Base of the hub of a six-rotor spraying aircraft; 300 a year. Datum: the centre, with x along the first arm.

- Six arm roots, every 60° from x: M4 threads at radii 130 and 174 mm, 20 mm to either side. Each root pulls outward with 1.15 kN at most.
- M3 spacers: six at radius 92 mm on the arms' lines, six at 158 mm midway between.
- Six upright walls, 2 mm thick, at radius 165 mm between the arms. Each has two tabs 24 mm long, centred 36 mm off its middle.
- Four leg feet: M3 at x ±107.9 and ±121.9, y ±56.5 and ±85.5. Each brings 61 N and 7.3 N m.
- Circuit board: M3 at ±22.5, ±22.5.
- Cover: M3 at radius 174.5 mm, at 30°, 150° and 270°. Inside, it measures 179 mm to its flats and 206 mm at the arms.
- Rubber grommets for 25 mm holes at (±82, -46) and (0, ±125).
- Hands reach its rim.

Nearly everything here is a hole pattern in one plane, so the plate is laser-cut from 2 mm 6061-T6 sheet and anodised. No tool is needed for 300 a year.

The outline is a hexagon, 169 mm to its flats, with a nose to 196 mm over each root. That leaves about 20 mm of metal beyond the outer M4 holes. Three small tabs reach 178.5 mm for the cover's screws, just inside the cover.

The root's 1.15 kN goes into four screws: 290 N on 4 x 2 mm is 36 MPa of bearing. The M4 holes are close, 4.3 mm, because they carry this load sideways. The wall slots are 2.2 mm wide for 2 mm tabs.

Bending under the leg feet is the plate's weak side. A spacer stands about 23 mm from the middle of each foot and helps there, but a loaded landing has to be tested. The rim is chamfered 0.3 mm on both sides for the hands.

The part in build123d (millimetres):

```python
"""Lower plate."""

import math
from build123d import *

ARMS, ARM_Z, HINGE_R = 6, 402, 355  # the tubes' height; from the centre to the hinge faces
INNER_L = 225
SHEET = 2  # the upright walls
PLATE_T = 2  # this plate
M3_CLEAR = 3.4
M4_CLOSE = 4.3
EDGE_BREAK = 0.3  # on the rim, which hands meet
FLANGE_T = 9
ROOT_R = HINGE_R - FLANGE_T - INNER_L
ROOT_H = 32
BAND_X = (9, 53)
BAND_SPAN = 40
ROOT_BOLTS = [(x, side * BAND_SPAN / 2) for x in BAND_X for side in (-1, 1)]
PLATE_FLAT, PLATE_NOSE_R, PLATE_NOSE_W, PLATE_CORNER = 169, 196, 44, 4
WALL_R = 165
TAB_L = 24
TAB_AT = 36
STANDOFF_RIM_R = 158
STANDOFF_HATCH_R = 92
LOWER_Z = ARM_Z - ROOT_H / 2 - PLATE_T
BOARD_HOLES = 45
GROMMET_HOLE = 25
LEAD_GROMMETS, BLIND_GROMMETS = [(-82, -46), (82, -46)], [(0, 125), (0, -125)]  # the buyer pierces the blind ones for pump and radar leads
BLOCK_W = 24
BLOCK_R = 174.5
BLOCK_TAB_R = 178.5
BLOCK_ANGLES = (30, 150, 270)
SPLAY, LEG_Y, SKID_X = 18, 71, 234
FOAM_D = 35
SKID_Z = FOAM_D / 2
FOOT_SCREWS = [(x, y) for x in (-7, 7) for y in (-14.5, 14.5)]


def tan(degrees):
    return math.tan(math.radians(degrees))


def turned(points, first=0):
    """Points repeated at every arm."""
    return [tuple(Vector(p).rotate(Axis.Z, first + 60 * k))[:2] for k in range(ARMS) for p in points]


LEG_TOP_X = SKID_X - (LOWER_Z - SKID_Z) * tan(SPLAY)
ROOT_HOLES = turned([(ROOT_R + x, y) for x, y in ROOT_BOLTS])
POSTS = turned([(STANDOFF_RIM_R, 0)], 30) + turned([(STANDOFF_HATCH_R, 0)])
CORNERS = [(1, 1), (1, -1), (-1, 1), (-1, -1)]  # right front, right rear, left front, left rear
FOOT_HOLES = [(side * (LEG_TOP_X + x), end * LEG_Y + side * y) for side, end in CORNERS for x, y in FOOT_SCREWS]
BOARD_POSTS = [(x * BOARD_HOLES / 2, y * BOARD_HOLES / 2) for x, y in CORNERS]
BLOCK_HOLES = [tuple(Vector(BLOCK_R, 0).rotate(Axis.Z, angle))[:2] for angle in BLOCK_ANGLES]
TAB_SLOT_W = SHEET + 0.2


def body_plate():
    """A hexagon with a nose over each root, the holes for roots and spacers, and slots for the walls' tabs."""
    root_r = (PLATE_FLAT - (PLATE_NOSE_W / 2 + 8) / 2) / math.cos(math.radians(30))
    half = PLATE_NOSE_W / 2
    with BuildSketch() as plate:
        Polygon(*turned([(root_r, -half - 8), (PLATE_NOSE_R, -half), (PLATE_NOSE_R, half), (root_r, half + 8)]), align=None)
        fillet(plate.vertices(), PLATE_CORNER)
        with Locations(*ROOT_HOLES):
            Circle(M4_CLOSE / 2, mode=Mode.SUBTRACT)
        with Locations(*POSTS):
            Circle(M3_CLEAR / 2, mode=Mode.SUBTRACT)
        with PolarLocations(WALL_R, ARMS, start_angle=30):
            with Locations((0, TAB_AT), (0, -TAB_AT)):
                SlotCenterToCenter(TAB_L, TAB_SLOT_W, rotation=90, mode=Mode.SUBTRACT)
    return plate.sketch


def lower_plate_blank():
    with BuildPart() as plate:
        with BuildSketch():
            add(body_plate())
            with PolarLocations(BLOCK_TAB_R, len(BLOCK_ANGLES), start_angle=BLOCK_ANGLES[0]):  # tabs for the cover's screws
                RectangleRounded(BLOCK_TAB_R - PLATE_FLAT + PLATE_CORNER + 1, BLOCK_W + 2 * PLATE_CORNER, PLATE_CORNER, align=(Align.MAX, Align.CENTER))
            with Locations(*FOOT_HOLES, *BOARD_POSTS, *BLOCK_HOLES):
                Circle(M3_CLEAR / 2, mode=Mode.SUBTRACT)
            with Locations(*LEAD_GROMMETS, *BLIND_GROMMETS):
                Circle(GROMMET_HOLE / 2, mode=Mode.SUBTRACT)
        extrude(amount=PLATE_T)
    return plate.part


with BuildPart() as plate:
    add(lower_plate_blank())
    chamfer([edge for face in plate.faces().filter_by(Axis.Z) for edge in face.outer_wire().edges()], EDGE_BREAK)

result = plate.part
```
